- Carries a wafer dryer's whole rotor cage from one central shaft at up to 2,000 rpm.
- Datum: spin axis and the plate's inner face; x toward the cassette's feet.
- Shaft hub, put in from the inner side and welded: 36.95 mm across up to 3.75 mm deep, then 35.95 mm.
- Two 9.525 mm rods at 105.5 mm radius, 30° either side of −x, welded from the inner side only. Each brings 16 N m to its root.
- Two 6.35 mm studs at y = ±61 mm.
- A tube foot on the back, 95 mm outside and 87 mm inside.
- Cage bars weld to the inner face out to 151 mm radius.
- Bowl bore 381 mm, 30 mm to stay free.
- Plate mass 5 kg at most; about 1,800 g mm must come off the +x side.
- Deionised water, acid traces, 80 °C. Yearly need: 100.

Mass sets the thickness. A 305 mm disc in 316L weighs 4.3 kg at 7.5 mm; at 10 mm it would pass the 5 kg limit. The blank is laser-cut, faced and milled, and its rim is turned.

The hub's bore is stepped from 37 to 36 mm, so the plate cannot come off toward the cage even if the weld cracks. A vee in each face lets the weld go right through.

The rods sit in blind holes 4 mm deep, leaving 3.5 mm of plate behind them, so no crevice opens to the back. A 2.5 mm chamfer round each hole makes room for the weld that carries the root's bending. The studs have 3 mm seats.

A groove 1 mm deep centres the tube foot with 0.05 mm of play a side. Two pockets in the back, 27 mm across and 1.5 mm deep, take off the 1,800 g mm. Their floors are rounded to 0.5 mm.

The model, in build123d:

```python
"""Drive plate."""

from math import cos, radians, sin
from build123d import *

ROTOR_D = 305
RIM_CHAMFER = 0.6
EDGE = 0.5
TRUING = 0.5  # stock on the running faces, turned off the welded cage
PLATE_T = 7.5
LABYRINTH_D, LABYRINTH_BORE = 94, 88
LABYRINTH_SEAT = 1
LABYRINTH_PLAY = 0.1
FOOT_D = LABYRINTH_D + 2 * TRUING
FOOT_BORE = LABYRINTH_BORE - 2 * TRUING
STOP_Y = 61
STOP_SEAT_D, SEAT_DEPTH = 6.4, 3
ROD_SEAT_D, ROD_SEAT_DEPTH, ROD_WELD = 9.6, 4, 2.5  # blind seats, countersunk for a weld that seals the wet side
POCKET_D, POCKET_R, FLOOR_R = 27, 134, 0.5
POCKET_DEPTH, POCKET_ANGLES = 1.5, (-15, 15)  # their depth and their side of the cage
RETAINER_R, RETAINER_ANGLES = 105.5, (150, 210)
HUB_BORE = 36
HUB_RECESS = 37
HUB_BEVEL = (2.5, 1.5)  # a vee in each face, welded right through and dressed flush
STANDING = (Align.CENTER, Align.CENTER, Align.MIN)


def polar(r, angle):
    return r * cos(radians(angle)), r * sin(radians(angle))


def radial(r, angle, z):
    """A place on the rotor, its x pointing outward."""
    return Location((*polar(r, angle), z), (0, 0, angle))


def hub_seam(play=0):
    """The plate's side of the hub weld, or with play the shaft's side, as radius and z."""
    (depth, width), collar, spigot = HUB_BEVEL, (HUB_RECESS - play) / 2, (HUB_BORE - play) / 2
    flare = -width if play else width
    return [(collar + flare, 0), (collar, depth), (collar, PLATE_T / 2),
            (spigot, PLATE_T / 2), (spigot, PLATE_T - depth), (spigot + flare, PLATE_T)]


def circles(part, d):
    return part.edges().filter_by(GeomType.CIRCLE).filter_by(lambda e: abs(2 * e.radius - d) < 1e-4).sort_by(Axis.Z)


with BuildPart() as plate:
    Cylinder(ROTOR_D / 2, PLATE_T, align=STANDING)
    chamfer(circles(plate, ROTOR_D), RIM_CHAMFER)
    with BuildSketch(Plane.XZ):
        Polygon((0, 0), *hub_seam(), (0, PLATE_T), align=None)
    revolve(mode=Mode.SUBTRACT)
    with Locations(*[polar(RETAINER_R, a) for a in RETAINER_ANGLES]):
        Hole(ROD_SEAT_D / 2, ROD_SEAT_DEPTH)
    chamfer(circles(plate, ROD_SEAT_D).group_by(Axis.Z)[0], ROD_WELD)
    with Locations((0, STOP_Y), (0, -STOP_Y)):
        Hole(STOP_SEAT_D / 2, SEAT_DEPTH)
    with BuildSketch(Plane.XY.offset(PLATE_T)):  # seat of the labyrinth ring
        Circle((FOOT_D + LABYRINTH_PLAY) / 2)
        Circle((FOOT_BORE - LABYRINTH_PLAY) / 2, mode=Mode.SUBTRACT)
    extrude(amount=-LABYRINTH_SEAT, mode=Mode.SUBTRACT)
    with Locations(*[radial(POCKET_R, a, PLATE_T) for a in POCKET_ANGLES]):  # balance pockets
        Hole(POCKET_D / 2, POCKET_DEPTH)
    chamfer(circles(plate, POCKET_D).group_by(Axis.Z)[-1], EDGE)
    fillet(circles(plate, POCKET_D).group_by(Axis.Z)[0], FLOOR_R)

result = plate.part
```
